Design the end piece that carries the bearing in our film rollers. It is bonded into a tube 90 mm outside, whose bore is 80 mm for the first 27 mm. A 6205 ball bearing (25 x 52 x 15 mm) sits in it, with its outer face 15 mm beyond the tube's end; the 25 mm axle stands still and passes right through. The worst roller is pressed on another with 1,200 N at each end and turns at about 1,200 rpm. On one roller, loose rings with a 90.1 mm bore must slide off over your piece. On another, only the 96 mm rubber cover may touch the opposite roller. One design must serve all: 14 a machine, 560 a year.

The piece is turned from 6061-T6 and anodised black, which keeps the rollers light.

Its spigot is 79.96 mm in diameter and 25 mm long, leaving 0.04 mm in the bore for the adhesive. The 1,200 N acts at the bearing, 20 mm outside the spigot's middle, so the pressure at the tube's mouth is about 1,200 / (80 x 25) x (1 + 6 x 20 / 25) = 3.5 MPa, which is little for aluminium.

The part outside the tube is 15 mm long, exactly the bearing's width, so the bearing sits flush with the outer face. It is 89.5 mm in diameter: smaller than the tube, so the loose rings pass and nothing but rubber bears on the opposite roller.

The bearing seat is 51.985 mm, 0.015 mm tight, because here the outer ring turns and would creep in a loose seat. The press fit alone does not hold it once the roller is warm: aluminium grows more than steel, by 52 x 0.0000115 = 0.0006 mm a degree here, so 25 degrees of warming take up the whole 0.015 mm. The outer ring is therefore also bonded in with retaining compound, kept clear of the balls. The price is that a worn bearing comes out only with heat, which can loosen the spigot's bond too. Behind it the bore drops to 46 mm. That leaves a 3 mm shoulder to press the bearing against and plenty of room round the axle. Edges have 0.5 mm chamfers, which lead the bearing and the spigot in.

CAD program (CadQuery, mm):

```python
"""Roller end, drawn from its outer face; the tube's end is at z = 15. Smaller than the tube: only the rubber bears on the opposite roller, and the loose rings slide off over it."""

import cadquery as cq

bearing_outside, bearing_width = 52, 15  # B6205
SEAT_TIGHT, END_GAP = 0.015, 0.04  # outer rings that turn sit tight, and in retaining compound too; the ends are bonded
tube, lip = 90, 15
ROLLER_WALL = 5
END_SPIGOT = 25
END_RELIEF = 0.5
edge = 0.5

spigot = tube - 2 * ROLLER_WALL - END_GAP

result = (
    cq.Workplane("XY")
    .circle((tube - END_RELIEF) / 2)
    .extrude(lip)
    .faces(">Z")
    .workplane()
    .circle(spigot / 2)
    .extrude(END_SPIGOT)
    .faces("<Z")
    .workplane()
    .cboreHole(bearing_outside - 6, bearing_outside - SEAT_TIGHT, bearing_width)
)

# the rims of both end faces, the lip and the through bore
corners = (
    cq.selectors.StringSyntaxSelector("<Z or >Z")
    + cq.selectors.RadiusNthSelector(0)
    + cq.selectors.RadiusNthSelector(-1)
)
result = result.edges(corners).chamfer(edge)
```
